We need the piece that backs the upper kingpin lug on a tracked dredging robot's chassis. Datum: the aft face of the nose plate, the centreline, and the underside of the two deck plates. The nose plate is 15 thick and stands 45 above the datum in the middle. The lug is welded to its front, 20 thick, 190 wide at the foot, with its mid-height 3.5 above the datum. The decks are 8 thick, start at the nose plate, and have their inner edges 215 to each side, with front corners rounded to 15.

When the boom stalls, the lug pulls or pushes with 41 kN fore and aft. Your part carries that to the decks. It gets wet with brackish water and is painted with the chassis. Twelve a year.

The lug's force has to go sideways into two decks 430 apart, so this is a flat beam lying on its side behind the nose plate. A length of 90 x 10 flat bar does it, sawn to 430 with no other work.

I size it as if it carried everything alone on hinged ends. With 41 kN spread over the lug's 190 mm foot, the moment is 20.5 kN × (215 - 47.5) mm = 3.4 kNm. The section modulus is 10 × 90² / 6 = 13,500 mm³, which gives about 250 MPa. S355 bears that and S235 would not. The nose plate and the welded ends help in practice.

At 10 thick and lying on the datum, it sits within the lug's own thickness, so the pull goes almost straight into it. The decks' rounded corners leave 75 of its 90 mm to weld at each end.

CAD program (FreeCAD, mm):

```python
"""Nose deck. Backs the upper nose lug, from deck to deck. x points aft and z up; the origin is the plate's middle, 45 aft of the datum and 5 above it"""

import FreeCAD as App
import Part
from FreeCAD import Vector

DECK_Y = (215, 890)
NOSE_SHELF = 90
PLATE_T = 10


def panel(length, width, thickness):
    """A rectangular plate."""
    return Part.makeBox(length, width, thickness, Vector(-length / 2, -width / 2, -thickness / 2))


result = panel(NOSE_SHELF, 2 * DECK_Y[0], PLATE_T)
Part.show(result)
```
